Lower half of a drone's slide-in battery pack. The owner draws it out with one hand, without tools; it must stay in against a 5 N pull.

Datum: x to the tail from the pack's front, z = 0 on the tunnel's keel; mm.
- Tunnel from x 22 to 71: 31.2 wide at its inner end, each face opening 0.55° to the tail. Side floors at z -2.5, keel 13 wide, roof at z 15.4.
- The keel has an opening at x 60 to 64, 7.6 wide, and ends at x 66. Beyond that there is room below for a thumb.
- A lid meets this part at z 14.2 and offers the finger a hold above the thumb. A stop on the lid, 6 wide at x 65 to 66, reaches down to z 3.25.
- Contents: cell 54 x 28 x 10; board 27.6 x 9 x 1, upright across the pack at x 4.8; board 28.4 x 9 x 0.8, flat above it, with a Micro-USB socket at the right wall; connector 10 x 5 in the front wall at z 7.6.
- 50,000 a year.

One hand has to unlock and pull at once, so the latch is part of the grip. I mould it in the case's floor: ABS, with 1 mm walls.

A tongue 14 mm wide is cut free by 1 mm slots. It is 1.6 mm thick near its root and 1.3 mm at its end. Its barb is 1.7 mm deep. The gap over the keel takes 0.2 mm and the tunnel's draft 0.4 mm, so it catches 1.1 mm. The barb's front is sloped to ride in, and its rear face is upright, so a pull alone doesn't free it. Past the keel's end a ridged pad reaches 5.6 mm down to the thumb.

Ribs carry the cell 1.3 to 1.6 mm above the tongue, which leaves it room to lift. The lid's stop halts it after 1.75 mm, measured at the stop, 17 mm from the tongue's root. The cell ends 1.3 mm short of that; there the bent tongue has risen about 0.88 x 1.75 = 1.54 mm, and has 1.6 mm. As drawn, a hard squeeze thus doesn't press it into the cell, but moulding scatter can use up the last 0.06 mm: squeeze the first samples with a dummy cell in them and look for contact. Other ribs hold the upright board and support the flat one. Notches in the rim take the connector and the USB socket.

Two skids run on the tunnel's side floors; with them the pack goes in only one way up.

CAD program (FreeCAD, mm):

```python
"""Battery case. The pack's front is at x = -25 here and the keel's top at z = 15.9; the right side is +y."""

import math
import FreeCAD as App
import Part
from FreeCAD import Vector

WALL = 1.2
DRAFT = 0.6
FAR = 120  # reach of cutters
REAR_Z = 21
RING_H = 7
COLLAR_H = 0.2
LUG_T = 2
TAIL_Y, TAIL_X = 17.4, 46
TUNNEL_X = -3
TUNNEL_DRAFT = 0.55
FLOOR_T = 1.6
KEEL_END = 40.9
CATCH = (35.1, 39.1, 3.8)
FIT = 0.15
PACK_X, PACK_Y, PACK_Z, PACK_TOP, PACK_WALL = -25, 15.4, 16.1, 31.1, 1
PACK_END = [(47.2, 12), (48.6, 32.8)]
LATCH_ROOT, LATCH_END, LATCH_Y, LATCH_T, LATCH_SLOT, BARB, BARB_Y = 24, 47.2, 7, 1.3, 1, 1.7, 3  # the barb catches 1.1 deep, and about 4 N free it
LATCH_ROOT_T = 1.6
LATCH_PLAY = 0.3
THUMB = (4.5, 5.6)
SCOOP_X, SCOOP_Y, SCOOP_Z, RIDGE, RIDGE_PITCH = 41, 9, 21.4, (1.4, 0.6), 2  # the finger's recess over the thumb pad, and the ridges on both
SKID_X, SKID_Y = 20, 10
CELL = (54, 28, 10)
CELL_X = 12.7
CELL_Z = 19
GUARD = (27.6, 9, 1)
GUARD_X = -20.2
GUIDE_Y = 12.8
CHARGER = (28.4, 9, 0.8)
CHARGER_X = -19.25
CHARGER_Z = 26.2
USB_NOTCH = 8.4
PLUG = (5, 10, 5)
PLUG_Z = 23.5
LUG_TOP = -RING_H - COLLAR_H
REAR_FLOOR = REAR_Z + LUG_TOP
KEEL_BOTTOM = REAR_FLOOR - LUG_T


def tan(degrees):
    return math.tan(math.radians(degrees))


def inset(oblong, d):
    """An oblong (x0, x1, y0, y1) with every side moved in by d."""
    x0, x1, y0, y1 = oblong
    return (x0 + d, x1 - d, y0 + d, y1 - d)


def prism(oblong, z0, z1, slope=DRAFT):
    """An oblong (x0, x1, y0, y1) that holds at z0 and narrows by its draft toward z1."""
    end = inset(oblong, abs(z1 - z0) * tan(slope))
    low, high = (oblong, end) if z1 > z0 else (end, oblong)
    wedge = Part.makeWedge(low[2], min(z0, z1), low[0], high[0], high[2],
                           low[3], max(z0, z1), low[1], high[1], high[3])
    # a wedge tapers along y: turn its x, y, z to y, z, x
    return wedge.rotated(Vector(0, 0, 0), Vector(1, 1, 1), 120)


def across(points, y0=-FAR, y1=FAR):
    """An outline in x and z, drawn from y0 to y1."""
    wire = Part.makePolygon([Vector(x, y0, z) for x, z in points + points[:1]])
    return Part.Face(wire).extrude(Vector(0, y1 - y0, 0))


def along(points, x0, x1):
    """An outline in y and z, drawn from x0 to x1."""
    wire = Part.makePolygon([Vector(x0, y, z) for y, z in points + points[:1]])
    return Part.Face(wire).extrude(Vector(x1 - x0, 0, 0))


def facet(p, q, z, lean):
    """The plane through the level edge p to q of a counter-clockwise outline, leaning in by lean: a point and the normal."""
    length = math.hypot(q[0] - p[0], q[1] - p[1])
    c, s = math.cos(math.radians(lean)), math.sin(math.radians(lean))
    return Vector(p[0], p[1], z), Vector((q[1] - p[1]) / length * c, (p[0] - q[0]) / length * c, s)


def trim(shape, *planes):
    """Cuts away what lies outside each plane, on the left and the right."""
    for o, n in planes:
        for s in (1, -1) if abs(n.y) > 1e-6 else (1,):
            outside = Part.makeBox(2 * FAR, 2 * FAR, FAR, Vector(-FAR, -FAR, 0))
            turn = App.Rotation(Vector(0, 0, 1), Vector(n.x, s * n.y, n.z))
            outside.Placement = App.Placement(Vector(o.x, s * o.y, o.z), turn)
            shape = shape.cut(outside)
    return shape


def pair(shape):
    """A feature on the right side and its twin on the left; the feature is symmetric about its own middle in y."""
    return [shape, shape.translated(Vector(0, -2 * shape.BoundBox.Center.y, 0))]


PACK_SEAM = PACK_TOP - PACK_WALL
CELL_END = CELL_X - CELL[0] / 2
THUMB_X = KEEL_END + 0.5


def pack_end(z0, z1):
    """The battery's end plate, which closes the tail, between two heights."""
    (xa, za), (xb, zb) = PACK_END
    plate = prism((TAIL_X, xb + 1, -TAIL_Y + 0.1, TAIL_Y - 0.1), z1, z0)
    lean = math.degrees(math.atan2(xb - xa, zb - za))
    return trim(plate, facet((xb, -1), (xb, 1), z1, -lean), facet((xb, TAIL_Y - 7), (xb - 0.9, TAIL_Y), z1, -1))


def pack_plan(d=0):
    return inset((PACK_X, TAIL_X + 1.1, -PACK_Y, PACK_Y), d)


def socket_notch():
    y, z = PLUG[1] / 2 + FIT, PLUG_Z - PLUG[2] / 2
    return along([(-y, z), (y, z), (y + 0.4, PACK_SEAM), (-y - 0.4, PACK_SEAM)], PACK_X - 1, PACK_X + 2)


def usb_notch():
    """The charging socket's notch in the right wall."""
    x0, x1, z = CHARGER_X - USB_NOTCH / 2, CHARGER_X + USB_NOTCH / 2, CHARGER_Z + CHARGER[2] / 2
    return across([(x0, z), (x1, z), (x1 + 0.3, PACK_SEAM), (x0 - 0.3, PACK_SEAM)], GUIDE_Y, PACK_Y + 1)


def scoop(d=0):
    """The finger's recess in the pack's end, grown by d; its sides lean most, since the mould's halves shut off along them."""
    low, high = SCOOP_Z - d, PACK_END[1][1] + 1
    sides = prism((0, FAR, -SCOOP_Y - d, SCOOP_Y + d), low, high, -3)
    return sides.common(prism((SCOOP_X - d, FAR, -FAR, FAR), low, high, -1))


def ridges(last, z, way, y):
    """Three ridges across a face that looks up (1) or down (-1)."""
    width, high = RIDGE
    profile = lambda x: [(x - width, z - way * 0.1), (x, z - way * 0.1), (x - 0.3, z + way * high), (x - width + 0.3, z + way * high)]
    return [across(profile(last - k * RIDGE_PITCH), -y, y) for k in range(3)]


def thumb_well():
    return prism(inset((THUMB_X, LATCH_END, -THUMB[0], THUMB[0]), WALL), PACK_Z + LATCH_T, PACK_Z - THUMB[1] + WALL, 1)


def latch_way():
    """The room over the latch's tongue, through the end plate."""
    return prism((TAIL_X - 1, FAR, -LATCH_Y - LATCH_SLOT, LATCH_Y + LATCH_SLOT), PACK_Z + LATCH_T, SCOOP_Z, -3)


floor = PACK_Z + PACK_WALL
case = prism(pack_plan(), PACK_SEAM, PACK_Z).fuse(pack_end(PACK_END[0][1], PACK_SEAM))
case = case.cut(prism(pack_plan(PACK_WALL), PACK_SEAM, floor))
case = case.cut(scoop(PACK_WALL + FIT))

# the latch: a tongue in the floor with a barb and a ridged thumb pad; a finger in the lid's recess pinches against it
case = case.cut(prism((TAIL_X - 1, FAR, -LATCH_Y - LATCH_SLOT, LATCH_Y + LATCH_SLOT), PACK_Z + LATCH_T, 0, -DRAFT))
case = case.cut(latch_way())
case = case.cut(prism((LATCH_ROOT, TAIL_X, -LATCH_Y - LATCH_SLOT, LATCH_Y + LATCH_SLOT), PACK_Z, floor, 0))
case = case.fuse(across([(LATCH_ROOT - 3, PACK_Z), (LATCH_END, PACK_Z), (LATCH_END, PACK_Z + LATCH_T), (CATCH[1], PACK_Z + LATCH_T), (LATCH_ROOT - 1, PACK_Z + LATCH_ROOT_T), (LATCH_ROOT - 3, floor)], -LATCH_Y, LATCH_Y))
hook = CATCH[1] - LATCH_PLAY
case = case.fuse(across([(CATCH[0] + LATCH_PLAY, PACK_Z), (hook - 0.5, PACK_Z - BARB), (hook, PACK_Z - BARB), (hook, PACK_Z)], -BARB_Y, BARB_Y))
case = case.fuse([prism((THUMB_X, LATCH_END, -THUMB[0], THUMB[0]), PACK_Z, PACK_Z - THUMB[1], 1), *ridges(LATCH_END - 0.2, PACK_Z - THUMB[1], -1, THUMB[0] - 0.5)])
case = case.cut(thumb_well())

# two skids run on the tunnel's floor; with them it goes in one way up only
sole = [(x, KEEL_BOTTOM + FLOOR_T - (x - TUNNEL_X) * tan(TUNNEL_DRAFT) + FIT) for x in (SKID_X + 6, TAIL_X + 0.5)]
skid = prism((SKID_X, TAIL_X + 0.5, SKID_Y, SKID_Y + WALL), PACK_Z, KEEL_BOTTOM)
skid = skid.common(across([(SKID_X + 0.1, PACK_Z), *sole, (TAIL_X + 0.5, PACK_Z)]))
case = case.fuse(pair(skid))

# ribs that carry the cell above the latch and keep it off the boards; the charging board lies on the guides of the protection board
case = case.fuse(pair(prism((CELL_END, CELL_END + CELL[0], SKID_Y - 1, SKID_Y - 1 + PACK_WALL), floor - 0.3, CELL_Z, 0)))
for x, top in ((GUARD_X - 1.25, CHARGER_Z), (GUARD_X + GUARD[2] + FIT, CHARGER_Z), (CELL_END - 1.3, CHARGER_Z - 1.5)):
    case = case.fuse(pair(prism((x, x + 1.15, GUIDE_Y, PACK_Y - 0.6), floor - 0.3, top)))
case = case.cut(socket_notch()).cut(usb_notch())

result = case.removeSplitter()
Part.show(result)
```
